- A hard stop for a scissor lift: it halts a track roller inside a steel channel at either end of the stroke.
- Datum: axis of an upright M6 screw that clamps the channel down and passes through the block, at mid-height.
- Channel: flanges 52.4 mm apart inside; web 12.5 mm outboard of the screw, flange edges 8.5 mm inboard.
- Roller: steel, 52 mm in diameter and 14 mm wide, its middle 2.4 mm inboard of the screw. It must stop with its axle 36 mm from the screw.
- Load: 7.5 kN, if the drive runs on at its current limit.
- The flanges must not be squeezed together by the screw.
- Needed: 400 a year.

The block has two jobs, stop and spacer, so it fills the full 52.4 mm between the flanges. It is laser-cut from 12 mm S235, drilled 6.6 mm lengthwise for the screw and welded into the channel.

The face is hollowed to a 30 mm radius. The 52 mm roller on a flat face, over the 10.6 mm where they overlap, would press with about 1,000 MPa and dent mild steel. In the hollow it is about 365 MPa.

At mid-height the block is 20 mm deep. As a plain beam between the flanges, 7,500 N x 52.4/4 = 98 Nm gives 124 MPa, even with the hole. Above and below the hollow the face stands 4 mm further forward, still clear of the roller.

The shape is the same top and bottom, so one piece serves both ends of the stroke and both sides.

The part in build123d (millimetres):

```python
"""Stop block. Origin on the screw's axis at mid-height; y is upright, z runs across the channel, and the roller comes from -x."""

from build123d import *

TRACK_D = 52
TRACK_PLAY = 0.4
CHANNEL_IN = TRACK_D + TRACK_PLAY
BLOCK_T, BLOCK_FACE, BLOCK_HORN, BLOCK_R = 12, 10, 4, 30  # the hard stops are hollowed to the lower track rollers
UP = (0, 0, 1)
FORE = (1, 0, 0)
LEFT = (0, 1, 0)
ON = (Align.CENTER, Align.CENTER, Align.MIN)
CLEAR = {3: 3.4, 4: 4.5, 5: 5.5, 6: 6.6, 8: 9, 10: 11}


def at(point, way=UP, across=None):
    """A place whose z axis points along way."""
    return Plane(point, across or (FORE if abs(way[0]) < 0.5 else LEFT), way).location


def boss(d, length, way, points, mode=Mode.ADD):
    with Locations(*[at(p, way) for p in points]):
        Cylinder(d / 2, length, align=ON, mode=mode)


def drill(d, depth, way, points):
    boss(d, depth, way, points, Mode.SUBTRACT)


def circles(d, points):
    """Holes in a sketch."""
    with Locations(*[tuple(p[:2]) for p in points]):
        Circle(d / 2, mode=Mode.SUBTRACT)


with BuildPart() as stop:
    with BuildSketch():
        with Locations((-BLOCK_HORN / 2, 0)):
            Rectangle(2 * BLOCK_FACE + BLOCK_HORN, CHANNEL_IN)
        circles(2 * BLOCK_R, [(-BLOCK_FACE - BLOCK_R, 0)])
    extrude(amount=BLOCK_T / 2, both=True)
    drill(CLEAR[6], CHANNEL_IN, LEFT, [(0, -CHANNEL_IN / 2, 0)])

result = stop.part
```
